An indoor reception robot of about 97 kg stands on two pairs of rigid castors, and this part carries one pair above the openings in the floor plate through which the wheels reach down; ten are needed a year. Measured from the midpoint between the two castors, at the level of their top plates, the plates are 90 mm across the robot by 60 mm along it and 3 mm thick, lie centred 190 mm to either side, and each have four 6.6 mm holes on 74 × 42 mm. Four pillars of 16 mm diameter rise from the floor plate to the same level at ±130 mm across and ±20 mm along, each with an M6 screw down its middle, and on an uneven floor one castor may push up with 550 N.

Castor plates and pillars end at one level, so a flat plate can rest on the pillars and take the castors from below. I laser cut it from 6 mm S355, with no bends.

The load acts 60 mm outside the pillars. At their screw holes the section is 62 − 2 × 6.6 = 48.8 mm wide, so the stress is 550 × 60 / (48.8 × 6² / 6) = 113 MPa, about a third of yield.

The plate is 474 × 62 mm, which covers the castor plates with 2 mm over at the ends and 1 mm at the sides. The eight castor holes are tapped M6 straight into the plate. Six millimetres is one screw diameter of thread, and no nuts have to be held from above. The four pillar holes are plain 6.6 mm. The corners have a 10 mm radius.

The model, in OpenSCAD:

```openscad
// Castor beam. z runs up from the ground; the tops of the castor plates lie at z = 150.

$fn = 96;

CASTOR_X = 190;
CASTOR_H = 150;
CASTOR_BOLTS = [74, 42];
CASTOR_BEAM = [474, 62, 6];
BEAM_FEET = [260, 40];
CLEAR_6 = 6.6;

// The four corners of a pattern a by b about (x, y).
function grid(a, b, x = 0, y = 0) =
    [for (i = [-1, 1], j = [-1, 1]) [x + i * a / 2, y + j * b / 2]];

function mirrored(points) = concat(points, [for (p = points) [-p[0], p[1]]]);

// Round holes along z, from start to end.
module holes(points, d, start, end) {
    for (p = points)
        translate([p[0], p[1], start])
            cylinder(d = d, h = end - start);
}

// Rectangular pad with corner radius r, from start to end along z.
module pad(size, start, end, r) {
    translate([0, 0, start])
        linear_extrude(height = end - start)
            offset(r = r)
                square([size[0] - 2 * r, size[1] - 2 * r], center = true);
}

difference() {
    pad([CASTOR_BEAM[0], CASTOR_BEAM[1]], CASTOR_H, CASTOR_H + CASTOR_BEAM[2], 10);
    holes(mirrored(grid(CASTOR_BOLTS[0], CASTOR_BOLTS[1], CASTOR_X)), 6, 0, 200);
    holes(grid(BEAM_FEET[0], BEAM_FEET[1]), CLEAR_6, 0, 200);
}
```
